Children must not get at the three AAA cells in this toy remote without a tool, and the screw must never come away from the cover. Datum: remote's parting plane; the back's outer face is z = −21.3; x runs along the cells.

- Opening in the rear shell: 59.4 × 35.4 mm about (0, 9.3), with an ear 10.4 wide that ends at x = 39.2. Its seat is at z = −19.8.
- At the −x edge, two slots behind the shell's wall: 6.6 wide, at y = 0.3 and 18.3, 1.4 high from the seat inward.
- Screw at (34, 9.3): 2 × 8, head 3.8 across and 1.7 high, with a neck 1.5 across and 2 long under the head. The shell's recess round it is 7.5 wide and ends at z = −18.0.
- The outside must be flush.
- 60,000 a year.

One edge hooks in and the other is screwed, so a single screw is enough. The door is black ABS, moulded in a two-part tool without slides.

The plate is 1.5 mm thick and fills the seat flush, with 0.2 mm of play all round. Two tongues, 6 mm wide and 0.9 mm thick, reach 1.1 mm past the edge and lie behind the shell's wall. The door tilts in on them.

The screw's head sits 1.8 mm deep, just below the surface. The plate is too thin for that, so a cup on its inner side carries a 1.5 mm floor. The floor's hole is 1.8 mm: wider than the 1.5 mm neck, narrower than the 2 mm thread. The screw is driven through once; after that it turns freely, and the thread keeps it from dropping out. The overlap is only 0.1 mm a side, so its hold is to be tested. The cup's sides taper by 5° to find the shell's recess.

CAD program (build123d, mm):

```python
"""Remote battery door."""

import math
from build123d import *

DRAFT = 1
NECK_HOLE = 1.8
REAR_H = 21.3
WELL_D = 4.4
AAA_PITCH = 10.8
BAY_Y = 9.3
BAY_X = 25.6
BAY_W = 3 * AAA_PITCH + 0.6
DOOR_T, DOOR_X, DOOR_W, DOOR_SCREW_X, DOOR_EAR_W = 1.5, BAY_X + 3.9, BAY_W + 2, BAY_X + 8.4, 10
DOOR_IN, DOOR_SEAT = DOOR_T - REAR_H, 1.8 - REAR_H
DOOR_CUP_D, DOOR_CUP_TOP = WELL_D + 2.2, DOOR_SEAT + DOOR_T
TONGUE_Y, TONGUE_W = (-9, 9), 6


def tan(angle):
    return math.tan(math.radians(angle))


def outline(corners, radius=0.0, inset=0.0):
    """A sketch through the corners, drawn in by inset and then rounded."""
    area = sum(a[0] * b[1] - a[1] * b[0] for a, b in zip(corners, [*corners[1:], corners[0]]))
    with BuildSketch() as sketch:
        Polygon(*(corners if area > 0 else corners[::-1]), align=None)
        if inset:
            offset(amount=-inset, kind=Kind.INTERSECTION)
        if radius:
            fillet(sketch.vertices(), radius)
    return sketch.sketch


def pin(d, z0, z1, draft=DRAFT):
    """A round post or hole that is d across at z0 and narrows toward z1."""
    plane, h = Plane((0, 0, z0), x_dir=(1, 0, 0), z_dir=(0, 0, 1 if z1 > z0 else -1)), abs(z1 - z0)
    return Solid.make_cone(d / 2, d / 2 - h * tan(draft), h, plane) if draft else Solid.make_cylinder(d / 2, h, plane)


def prism(sketch, z0, z1, draft=0.0):
    """The sketch drawn from z0 to z1, narrowing by the draft."""
    with BuildPart() as solid:
        extrude(sketch, amount=abs(z1 - z0), taper=draft)
        if solid.part.center().Z * (z1 - z0) < 0:
            mirror(about=Plane.XY, mode=Mode.REPLACE)
    return Pos(0, 0, z0) * solid.part


def across(plane, corners, half, radius=0.0):
    """A profile in the plane, drawn by half to each side of it."""
    with BuildPart() as solid:
        extrude(plane * outline(corners, radius), amount=half, both=True)
    return solid.part


def door_plan(play=0.0):
    x, y, ear = DOOR_X + play, DOOR_W / 2 + play, DOOR_EAR_W / 2 + play
    end = DOOR_SCREW_X + ear
    return Pos(0, BAY_Y) * outline([(-x, -y), (x, -y), (x, -ear), (end, -ear), (end, ear), (x, ear), (x, y), (-x, y)], 1.5)


with BuildPart() as door:
    add(prism(door_plan(), -REAR_H, DOOR_IN))
    tongue = [(-DOOR_X + 1.1, DOOR_IN), (-DOOR_X + 1, DOOR_IN + 1.2), (-DOOR_X - 1.1, DOOR_IN + 1.2), (-DOOR_X - 1.1, DOOR_IN + 0.3), (-DOOR_X, DOOR_IN + 0.1), (-DOOR_X, DOOR_IN)]
    with Locations(*[(0, BAY_Y + y) for y in TONGUE_Y]):
        add(across(Plane.XZ, tongue, TONGUE_W / 2))
    with Locations((DOOR_SCREW_X, BAY_Y)):
        add(pin(DOOR_CUP_D, DOOR_IN, DOOR_CUP_TOP, 5))
        add([pin(WELL_D, -REAR_H, DOOR_SEAT, 2), pin(NECK_HOLE, -REAR_H, DOOR_CUP_TOP, 0)], mode=Mode.SUBTRACT)

result = door.part
```
